A contest robot's claw has two of these, 400 a year in all, and they grip props 30 to 50 mm across, round or square, without knocking them over. Each is held against a flat lever by two M3 screws, 21.5 mm below the lever's pivot and 5 and 13 mm outward of it, and reaches to 64 mm below the pivot, just off the floor. The grip acts 51 mm below the pivot with about 3 N, or 10 N when the servo stalls, and the fingertips have to pass through gaps 20 mm wide in the walls of the trays.

Props vary in shape, so the finger should give way where it's touched and still push at the tip. Two skins about 1.8 mm thick run down from the root and close in on each other, joined by cross ribs of 1.4 mm. When a prop presses the inner skin in, the ribs carry the outer skin along and the tip bends round the prop. Five cells at 6 mm pitch do this; root and tip are solid.

The finger tapers from 16 mm at the root to 3 at the tip. It is 13 mm wide, so it has 3.5 mm on each side in a 20 mm gap. Six ridges, 0.6 mm proud and 4 apart, cover the gripping zone.

TPU is rubbery and tough, and at 400 a year a small mould pays. It parts in the finger's middle plane, so each half forms cells only 6.5 mm deep, and the soft material comes off without draft. The gate is at the root, away from the grip.

The part in build123d (millimetres):

```python
"""Finger. Two soft skins joined by ribs, so that the finger wraps round a prop"""

from build123d import *

FINGER_IN, FINGER_OUT, FINGER_TOP, FINGER_ROOT, FINGER_TIP, FINGER_W = 1, 17, -17, -26, -64, 13
FINGER_TIP_T, FINGER_SKIN, FINGER_RIB, FINGER_CELL, FINGER_CELLS = 3, 1.8, 1.4, 6, 5
FINGER_SCREWS = [(x, (FINGER_TOP + FINGER_ROOT) / 2) for x in (5, 13)]

back = lambda y: FINGER_OUT + (FINGER_IN + FINGER_TIP_T - FINGER_OUT) * (y - FINGER_ROOT) / (FINGER_TIP - FINGER_ROOT)
with BuildPart() as finger:
    with BuildSketch() as outline:
        Polygon((FINGER_IN, FINGER_TOP), (FINGER_IN, FINGER_TIP), (back(FINGER_TIP), FINGER_TIP), (FINGER_OUT, FINGER_ROOT), (FINGER_OUT, FINGER_TOP), align=None)
        fillet(outline.vertices(), 1)
        with Locations(*FINGER_SCREWS):
            Circle(3.2 / 2, mode=Mode.SUBTRACT)
        with Locations((FINGER_IN + 0.4, FINGER_TIP + 13)), GridLocations(0, 4, 1, 6):
            Circle(1)  # grip ridges
    extrude(amount=FINGER_W / 2, both=True)
    with BuildSketch() as cells:
        for k in range(FINGER_CELLS):
            high = FINGER_ROOT - k * FINGER_CELL
            low = high - FINGER_CELL + FINGER_RIB
            Polygon((FINGER_IN + FINGER_SKIN, high), (FINGER_IN + FINGER_SKIN, low), (back(low) - FINGER_SKIN, low), (back(high) - FINGER_SKIN, high), align=None)
        fillet(cells.vertices(), 0.6)
    extrude(amount=FINGER_W / 2, both=True, mode=Mode.SUBTRACT)

result = finger.part
```
